Three identical drops hang in a row along the bottom of a forehead pendant, and they are what people notice when the wearer moves. That makes 6,000 a year.

Each shows a foiled, faceted glass oval, 6 mm wide, 8 mm long and 1.7 mm high, flat-backed and varying by 0.1 mm. Each hangs from a fixed loop of 0.8 mm round wire with a 1.7 mm bore, standing square to the face, and should swing at least 25° to front and back.

Take the middle drop's hanging point as datum. The outer two hang 9.3 mm to either side and 2.6 mm higher. At rest the drops may not touch.

Someone will catch one on a scarf: allow 5 N downward. Sweat must not get behind the stone, and there is no time for setting stones by hand. Free walls and floors in our castings must be 1 mm.

Spacing sets the width. A pear shape, 8.8 mm wide over its ornament, leaves about 1 mm to its neighbour, because the middle drop hangs lower and the widest points do not meet.

It is cast by lost wax in a lead-free casting brass, certified below 0.05% lead, with eye and ornament in one piece. The common casting brass CC754S is wrong for jewellery: it holds 0.5 to 2.5% lead, and the EU requires less than 0.05% in every part, plated or not. The 1.0 mm floor closes the back, keeps sweat from the foil and gives π/4 × 6 × 8 = 38 mm² for glue. The seat has 0.15 mm of room all round. The rim stands 0.5 mm above it, and five leaves rise 0.4 mm higher, straight along the die's pull.

The eye lies in the plane of the face, so the stone looks forward. It is 1.1 mm thick, which fills and still passes the loop's 1.7 mm bore. Its own bore of 1.4 mm gives the 0.8 mm wire room to tilt. The swing is expected to reach about 30° and should be checked on samples.

CAD program (CadQuery, mm):

```python
"""Drop setting, cast in lead-free brass, certified below 0.05% lead.

The origin is the middle of the stone's back, with +y up and +z to the front.
The drop hangs by the top of its eye's bore, at y = 7.0.
"""

import cadquery as cq

DROP_STONE = (6, 8, 1.7)
ROOM = 0.15
EDGE_R, COVE_R = 0.2, 0.15  # top edges; the foot of a seat
FLOOR = 1.0  # the least that fills; every stone has a closed back, which seals its foil and takes the glue
EYE_R, EYE_WIRE = 1.25, 1.1  # a cast eye of 0.8 would not fill
RIM_Z, LEAF_Z = 0.5, 0.9  # top of the rim and of the leaves
LEAF_TIP_R = 0.22
DROP_OUTLINE = [(0, 5.4), (2.2, 3.7), (3.6, 1.3), (4.1, -1.5), (2.5, -4.1), (0, -4.9)]
DROP_EYE_Y = 6.3
DROP_LEAVES = [((0.3, 5.0), (3.25, 1.8), 0.6, 0.25), ((3.55, 1.05), (2.55, -3.6), 1.1, 0.35),
               ((2.0, -4.15), (-2.0, -4.15), 0.75, 0.25)]


def eye(y):
    ring = cq.Solid.makeTorus(EYE_R, EYE_WIRE / 2)
    return cq.Workplane(obj=ring).rotate((0, 0, 0), (0, 0, 1), -90).translate((0, y, 0))


def leaves(rows):
    """Crescent leaves with rounded tops, on both sides of a rim."""
    part = cq.Workplane("XY")
    for a, b, outer, inner in rows:
        leaf = (
            cq.Workplane("XY", origin=(0, 0, -FLOOR))
            .moveTo(*a)
            .sagittaArc(b, outer)
            .sagittaArc(a, -inner)
            .close()
            .offset2D(LEAF_TIP_R)
            .extrude(FLOOR + LEAF_Z)
            .faces(">Z")
            .edges()
            .fillet(EDGE_R)
        )
        part = part.add(leaf)
        if a[0] != -b[0]:
            part = part.add(leaf.mirror("YZ"))
    return part.combine()


def seat(stone):
    """The room for a stone, down to the floor that it is glued to."""
    return (
        cq.Workplane("XY")
        .ellipse(stone[0] / 2 + ROOM, stone[1] / 2 + ROOM)
        .extrude(stone[2])
        .faces("<Z")
        .edges()
        .fillet(COVE_R)
    )


right = DROP_OUTLINE
left = [(-x, y) for x, y in DROP_OUTLINE]

drop = (
    cq.Workplane("XY", origin=(0, 0, -FLOOR))
    .moveTo(*right[0])
    .threePointArc(right[1], right[2])
    .threePointArc(right[3], right[4])
    .threePointArc(right[5], left[4])
    .threePointArc(left[3], left[2])
    .threePointArc(left[1], left[0])
    .close()
    .extrude(FLOOR + RIM_Z)
    .union(leaves(DROP_LEAVES))
    .union(eye(DROP_EYE_Y))
    .cut(seat(DROP_STONE))
)

result = drop
```
